A gravity tap fills beakers from a purified water tank. This piece joins the tank to the valve and the spout.

Datum: the centre of the tank's hole on its outer face; y forward, z up.

- The hole is 17 mm and the wall 6 mm thick. A 30 mm silicone washer is pressed to 1.6 mm outside; a G3/8 nut 9 mm high goes on inside.
- Beakers 95 mm across stand centred under the spout.
- A silicone cup closes the valve: foot 10.4 mm across, rim 19.2 mm across and 2.5 mm thick, its underside 20.05 mm above the sole. The foot lifts 4.1 mm.
- A bonnet with a 20 x 1.5 mm female thread, 7.5 mm deep inside, clamps the rim to 2.0 mm.
- Water stands up to 180 mm above the valve. Little may stay in the body.
- Someone may lean on the spout's axis with 50 N.
- 3,000 a year.

A 95 mm beaker needs more than 47.5 mm from tank to spout; the axis is set at 54 mm. Leaning there with 50 N bends the shank by 50 x 52.4 = 2.6 N m. At the G3/8 thread's root, 14.95 mm around an 11.4 mm bore, that gives 12 MPa, which polypropylene bears.

The seat is 8 mm across and lies 6 mm below the shank's axis. The inlet bore's lowest edge at the valve is 5.2 mm below the axis, so the chamber drains into the spout.

The body's top is 20 mm above the seat, so the cup's sole just reaches it. A ledge 5.5 mm below the top stops the bonnet, so the rim is always clamped to 2.0 mm however hard it is tightened.

The shank is 20 mm long behind a 28 mm flange. The body is injection moulded, with slides for chamber, spout and inlet.

The model, in OpenSCAD:

```openscad
// Tap body. The origin is where the spout's axis crosses the shank's, 54 mm in front of
// the brief's datum; here y points back, toward the tank, and z up.

$fn = 96;

WASHER_SET = 1.6;
G38 = 16.66;
TAP_OUT = 54;
TAP_FLANGE_D = 28;
SPOUT_L = 17;
BONNET_LOW = 8.5;
TAP_THREAD = 20;
TAP_SHANK = 20;
TAP_BORE = 10.4;
SEAT_Z = -6;
SEAT_D = 8;
BODY_TOP = 14;
ALONG_Y = [-90, 0, 0];
ARC_STEPS = 12;
eps = 0.01;

function xy(p) = [p[0], p[1]];

// The arc of radius r that rounds corner c between its neighbours a and b.
function corner_arc(a, c, b, r) =
    let (u = (a - c) / norm(a - c),
         v = (b - c) / norm(b - c),
         half = acos(u * v) / 2,
         centre = c + (u + v) / norm(u + v) * r / sin(half),
         from = c + u * r / tan(half) - centre,
         to = c + v * r / tan(half) - centre,
         sweep = (180 - 2 * half) * sign(cross(from, to)))
    [for (i = [0 : ARC_STEPS])
        let (t = sweep * i / ARC_STEPS)
        centre + [from[0] * cos(t) - from[1] * sin(t),
                  from[0] * sin(t) + from[1] * cos(t)]];

// A polygon; a third number rounds that corner.
module outline(points) {
    n = len(points);
    polygon([for (i = [0 : n - 1])
        let (p = points[i])
        each len(p) == 3
            ? corner_arc(xy(points[(i + n - 1) % n]), xy(p), xy(points[(i + 1) % n]), p[2])
            : [p]]);
}

// A solid about Z from (radius, z) corners.
module turned(points) {
    rotate_extrude() outline(points);
}

TAP_FACE = TAP_OUT - WASHER_SET;
r = TAP_THREAD / 2;
end = TAP_FACE + TAP_SHANK;

// Valve chamber, spout and inlet bore.
module tap_passages() {
    turned([[0, SEAT_Z], [7.1, SEAT_Z], [7.5, BODY_TOP],
            [7.5, BODY_TOP + eps], [0, BODY_TOP + eps]]);
    turned([[0, SEAT_Z + eps], [SEAT_D / 2, SEAT_Z + eps], [SEAT_D / 2, SEAT_Z],
            [5.4, -SPOUT_L], [5.4, -SPOUT_L - eps], [0, -SPOUT_L - eps]]);
    rotate(ALONG_Y)
        turned([[0, 0], [TAP_BORE / 2, 0], [TAP_BORE / 2 + 0.7, end],
                [TAP_BORE / 2 + 0.7, end + eps], [0, end + eps]]);
}

difference() {
    union() {
        turned([[0, BODY_TOP], [r, BODY_TOP], [r, BONNET_LOW],
                [r + 1.2, BONNET_LOW - 0.05], [r + 1.2, BONNET_LOW - 0.9],
                [r, BONNET_LOW - 2], [9.2, -6.5, 3], [7.9, -9.5, 3],
                [7.2, -SPOUT_L, 0.6], [0, -SPOUT_L]]);  // the bonnet lands on a ledge
        rotate(ALONG_Y)
            turned([[0, 0], [7.6, 0], [8.6, 21], [9.6, 22], [9.9, TAP_FACE - 3.5, 1.5],
                    [TAP_FLANGE_D / 2, TAP_FACE - 2.5, 1], [TAP_FLANGE_D / 2, TAP_FACE - 0.15],
                    [G38 / 2, TAP_FACE], [G38 / 2, end], [0, end]]);  // G3/8 shank
    }
    tap_passages();
}
```
